At the end away from the motor, a 110 mm wide linear axis needs a 35 mm long block that supports its screw radially and lets its end shift 0.3 mm lengthwise. From base, mid-width and the body's end face, the screw lies at height 24.5 with a 22 x 7 mm bearing from depth 22.5; a 20 mm long buffer of 32 mm diameter with a 28 mm spigot ends level with the body face and takes 11 kN, and the nut's flange (48 mm, 32 over flats) may follow it 10 mm in, its four M5 screws at ±17.6 and ±7.3 from the axis needing a straight 4 mm key from outside. The body takes M5 at ±47.5, heights 4.5 and 44.5, and 4 mm dowels at ±32, height 5; two roller holders (22.8 x 11.8 at the back, from depth 15, but only 5.6 high ahead of it, where the flange passes) slide at ±32, height 40.3, each drawn by an M3 screw from the outer face, under 2.5 mm lids, whose 12 mm wide tabs reach depth 32.5 and take an M3 x 6 screw at depth 28, and a 30 x 20 x 4 mm cover tongue lies on top, flush at height 48.8, with M3 x 6 screws at ±10, depth 12. The body's side grooves, 4 mm deep at height 9 and 3.5 mm deep at height 46, stay open at their ends; yearly need 600.

The screw's end may shift lengthwise, so the bearing gets a 22.02 JS7 bore to slide in. That bore, the dowel holes and the inner face are milled in one holding from 6061-T6.

- **Well:** 49 x 33 mm gives the flange 0.5 mm at its flats and round sides, and 0.3 mm at the corners between them. Its upper corners open into the roller pockets. It is 16.5 mm deep, so the buffer stands inside it and costs no stroke.
- **Buffer seat:** a 27.6 mm bore, 3.5 mm deep, grips the 28 mm spigot, and an undercut at its floor keeps it in.
- **Access:** four 6 mm holes run from the outer face to the well, in line with the nut's screws. Shallow counterbores take plugs.
- **Rollers:** the pockets open upwards, so strips are changed without moving the bearing.
- **Dowels:** one hole and one slot locate the block without strain.

The bearing bore runs out to the outer face, so the bearing goes in from outside with the block in place. The finish is anodised.

The part in build123d (millimetres):

```python
"""Idle end block."""

import math
from build123d import *

LENGTH = 850
WIDTH = 110
HEAD_L = 35
BODY_L = LENGTH - 2 * HEAD_L
AXIS_H = 24.5
STROKE = 625
GAP = 0.5  # running room between carriage and frame
PITCH = {3: 0.5, 4: 0.7, 5: 0.8, 6: 1, 8: 1}  # M8 is a fine thread
CLEAR = {3: 3.4, 4: 4.5, 5: 5.5}
HEAD_ROOM_D = 6.2  # round the head of ISO 4762 or ISO 7380 M3
LEAD_IN = 0.5
THREAD_SINK = 0.2
REAM_ROOM = 0.6
RAIL_Y, SEAT_H = 32, 10.5
BLOCK_T = 24
PLATE_H = SEAT_H + BLOCK_T
STRIP_T = 1
GUIDE_PLAY = 0.3
ROLLER_D = 9
ROLLER_H = PLATE_H + GUIDE_PLAY + STRIP_T + ROLLER_D / 2
POCKET_W, POCKET_T, POCKET_DEPTH, POCKET_R = 23, 12, 19.5, 2.5  # leaves each roller 2.5 more for retensioning
BOSS_L = 6
BOSS_HOLE_D = 7
TENSION_HEAD_DEPTH = 4
SHEET_T = 2.5
LID_PLAY, TAB_W, TAB_END, TAB_R, TAB_SCREW_DEPTH, TAB_TAP = 0.2, 12, 32.5, 3.2, 28, 6.2  # the roller cap and its tab
RELIEF_DEPTH = 0.3
GROOVE_H = 9
GROOVE_DEPTH = 4
SLOT_DEPTH = 3.5
HEAD_LOW_H, HEAD_T, HEAD_EDGE, HEAD_CHAMFER = RELIEF_DEPTH, 48.5, 0.5, 1
HEAD_TOP_H = HEAD_LOW_H + HEAD_T
END_SCREW_Y, END_SCREW_RISE, RECESS_Y = 47.5, 20, 42
RECESS_R = 4
LOW_RECESS_H, LOW_RECESS_DEPTH, HIGH_RECESS_H, HIGH_RECESS_DEPTH = 9, 6, 40, 9.5
NOTCH_L, NOTCH_R = 9, 2.5
LOW_NOTCH_W, HIGH_NOTCH_H = 9.5, 41
DOWEL_D = 4
DOWEL_Y = 32
DOWEL_H = 5
DOWEL_DEPTH = 7
DOWEL_SLIP = 0.02
DOWEL_SLOT = 1.5
ACCESS_D = 6
ACCESS_HEAD_D = 8.5
ACCESS_HEAD_T = 1.2
COVER_PLAY = 0.2
COVER_END_PLAY = 0.8
TONGUE_W, TONGUE_L, TONGUE_T, TONGUE_R = 30, 20, 4, 4
COVER_SCREW_Y, COVER_SCREW_DEPTH, COVER_TAP = 10, 12, 4.8
CARRIAGE_L = 135
FLANGE_D, FLANGE_FLATS, FLANGE_T, FLANGE_PCD, FLANGE_ANGLE = 48, 32, 10, 38, 22.5
FLANGE_HOLES = [(sy * FLANGE_PCD / 2 * math.cos(math.radians(FLANGE_ANGLE)), sz * FLANGE_PCD / 2 * math.sin(math.radians(FLANGE_ANGLE)))
                for sy in (-1, 1) for sz in (-1, 1)]
FLOAT_D = 22
FLOAT_PLAY = 0.02
BUFFER_L = 20
BUFFER_END_D, BUFFER_SQUEEZE = 28, 0.4  # across the nose and the spigot, which is pressed into its seat
BARB_D, BARB_W, BUFFER_GRIP = 28.2, 1.5, 3.5  # undercut that the buffer's end swells into, and the depth of its seat
BUFFER_SEAT_D = BUFFER_END_D - BUFFER_SQUEEZE
OVERRUN = (BODY_L - STROKE - CARRIAGE_L) / 2
IDLE_BUFFER_DEPTH = BUFFER_L - OVERRUN + FLANGE_T
WELL_W, WELL_T, WELL_R = FLANGE_D + 2 * GAP, FLANGE_FLATS + 2 * GAP, 8.2  # takes the nut's flange and the buffer's bulge
WELL_DEPTH = IDLE_BUFFER_DEPTH - BUFFER_GRIP
SIDES = (-1, 1)
HANG = (Align.CENTER, Align.CENTER, Align.MAX)
END_SCREWS = [(s * END_SCREW_Y, AXIS_H + t * END_SCREW_RISE) for t in SIDES for s in SIDES]


def both_sides(half):
    """A symmetric outline from the corners (y, height, radius) of its right half."""
    return half + [(-y, h, r) for y, h, r in reversed(half)]


def outline(corners, plane=Plane.XY):
    """A sketch through corners (a, b, radius)."""
    with BuildSketch(plane) as sketch:
        Polygon(*[c[:2] for c in corners], align=None)
        for radius in sorted({c[2] for c in corners} - {0}):
            spots = [Vector(a, b) for a, b, r in corners if r == radius]
            fillet([v for v in sketch.vertices() if any((Vector(v) - p).length < 1e-6 for p in spots)], radius)
    return sketch.sketch


def inner(across, h, depth=0.0):
    """A place on an end block's inner side, looking at the body."""
    return Location((across, h, depth), (180, 0, 0))


def core_depth(size, depth):
    """Full depth of the tap drill under a thread of that depth."""
    return depth + 1.5 * PITCH[size] + 0.01


def pilot_drill(d):
    return round(d - 0.2, 1)


def bore(d, depth, lead_in=0.0):
    """A flat-bottomed hole, down from each current location."""
    Cylinder(d / 2, depth, align=HANG, mode=Mode.SUBTRACT)
    if lead_in:
        Cone(d / 2, d / 2 + lead_in, lead_in, align=HANG, mode=Mode.SUBTRACT)


def tapped(size, depth):
    """A thread with its tap drill. All four here open into the well or a tension screw's bore, so their screws are 6 long."""
    bore(size, depth, THREAD_SINK)
    bore(size - PITCH[size], core_depth(size, depth))


def reamed(d, depth):
    """A blind reamed hole with its pilot drill."""
    bore(d, depth, LEAD_IN)
    bore(pilot_drill(d), depth + REAM_ROOM)


def buffer_seat(depth):
    """A tight bore with an undercut at its floor."""
    bore(BUFFER_SEAT_D, depth, LEAD_IN)
    with Locations((0, 0, BARB_W - depth)):
        bore(BARB_D, BARB_W)


def tongue_seat():
    """Corners (across, depth) of an end block's seat for the cover; its mouth is rounded like the tongue's root."""
    w, deep, mouth = TONGUE_W / 2 + COVER_PLAY, TONGUE_L + COVER_END_PLAY, TONGUE_W / 2 + TONGUE_R + 1
    return both_sides([(w, deep, TONGUE_R), (w, 0, TONGUE_R), (mouth, 0, 0), (mouth, -1, 0)])


def tab_seat(across):
    """Corners (across, depth) of an end block's seat for the tab of a roller cap."""
    w = TAB_W / 2 + LID_PLAY
    return [(across + a, depth, r) for a, depth, r in both_sides([(w, TAB_END + LID_PLAY, TAB_R), (w, POCKET_DEPTH - 1, 0)])]


def head_corners():
    """An end block's outline across the unit, with its long edges broken."""
    side, e = WIDTH / 2, HEAD_EDGE
    return both_sides([(side - e, HEAD_LOW_H, 0), (side, HEAD_LOW_H + e, 0), (side, HEAD_TOP_H - e, 0), (side - e, HEAD_TOP_H, 0)])


def head_blank():
    """What both end blocks share: x across, y the height, z outward from the body."""
    side = WIDTH / 2
    with BuildPart() as head:
        extrude(outline(head_corners()), HEAD_L)
        # corner recesses for the screw heads
        for h, depth, way in ((LOW_RECESS_H, LOW_RECESS_DEPTH, -1), (HIGH_RECESS_H, HIGH_RECESS_DEPTH, 1)):
            with BuildSketch(Plane.XY.offset(HEAD_L)):
                with Locations(*[(s * (RECESS_Y + 10), h + way * 10) for s in SIDES]):
                    RectangleRounded(20, 20, RECESS_R)
            extrude(amount=-depth, mode=Mode.SUBTRACT)
        rim = head.faces().sort_by(Axis.Z)[-1].edges().filter_by(lambda e: e.length > 20)
        chamfer(rim, HEAD_CHAMFER)
        # notches that open the ends of the side grooves
        with BuildSketch():
            with Locations(*[(s * side, GROOVE_H) for s in SIDES]):
                RectangleRounded(2 * GROOVE_DEPTH, LOW_NOTCH_W, NOTCH_R)
            with Locations(*[(s * side, HIGH_NOTCH_H + 10) for s in SIDES]):
                RectangleRounded(2 * SLOT_DEPTH, 20, NOTCH_R)
        extrude(amount=NOTCH_L, mode=Mode.SUBTRACT)
        # pockets for the strip rollers, open to the carriage's side, with the bores of the tension screws
        with BuildSketch():
            with Locations(*[(s * RAIL_Y, ROLLER_H + POCKET_T / 2) for s in SIDES]):
                RectangleRounded(POCKET_W, 2 * POCKET_T, POCKET_R)
        extrude(amount=POCKET_DEPTH, mode=Mode.SUBTRACT)
        with Locations(*[inner(s * RAIL_Y, ROLLER_H, POCKET_DEPTH) for s in SIDES]):
            bore(BOSS_HOLE_D, BOSS_L)
        with Locations(*[(s * RAIL_Y, ROLLER_H, HEAD_L) for s in SIDES]):
            CounterBoreHole(CLEAR[3] / 2, HEAD_ROOM_D / 2, TENSION_HEAD_DEPTH)
        with Locations(*END_SCREWS):
            Hole(CLEAR[5] / 2)
        # one dowel locates the block, the other clocks it in a slot
        with Locations(inner(DOWEL_Y, DOWEL_H)):
            reamed(DOWEL_D + DOWEL_SLIP, DOWEL_DEPTH)
        with BuildSketch():
            with Locations((-DOWEL_Y, DOWEL_H)):
                SlotCenterToCenter(DOWEL_SLOT, DOWEL_D + DOWEL_SLIP)
        extrude(amount=DOWEL_DEPTH, mode=Mode.SUBTRACT)
        chamfer(head.edges(Select.LAST).group_by(Axis.Z)[0], LEAD_IN)
        # seats and threads for the cover and the roller caps
        top = Plane.XZ.offset(-HEAD_TOP_H)
        extrude(outline(tongue_seat(), top), TONGUE_T, dir=(0, -1, 0), mode=Mode.SUBTRACT)
        with Locations(*[Location((s * COVER_SCREW_Y, HEAD_TOP_H - TONGUE_T, COVER_SCREW_DEPTH), (-90, 0, 0)) for s in SIDES]):
            tapped(3, COVER_TAP)
        for s in SIDES:
            extrude(outline(tab_seat(s * RAIL_Y), top), SHEET_T, dir=(0, -1, 0), mode=Mode.SUBTRACT)
        with Locations(*[Location((s * RAIL_Y, HEAD_TOP_H - SHEET_T, TAB_SCREW_DEPTH), (-90, 0, 0)) for s in SIDES]):
            tapped(3, TAB_TAP)
    return head.part


blank = head_blank()
with BuildPart() as head:
    add(blank)
    with BuildSketch():  # well for the nut's flange
        with Locations((0, AXIS_H)):
            RectangleRounded(WELL_W, WELL_T, WELL_R)
    extrude(amount=WELL_DEPTH, mode=Mode.SUBTRACT)
    with Locations(inner(0, AXIS_H, WELL_DEPTH)):
        buffer_seat(BUFFER_GRIP)
    with Locations((0, AXIS_H, HEAD_L)):
        bore(FLOAT_D + FLOAT_PLAY, HEAD_L, LEAD_IN)
    with Locations(*[(a, AXIS_H + b, HEAD_L) for a, b in FLANGE_HOLES]):
        CounterBoreHole(ACCESS_D / 2, ACCESS_HEAD_D / 2, ACCESS_HEAD_T, HEAD_L - WELL_DEPTH)

result = head.part
```
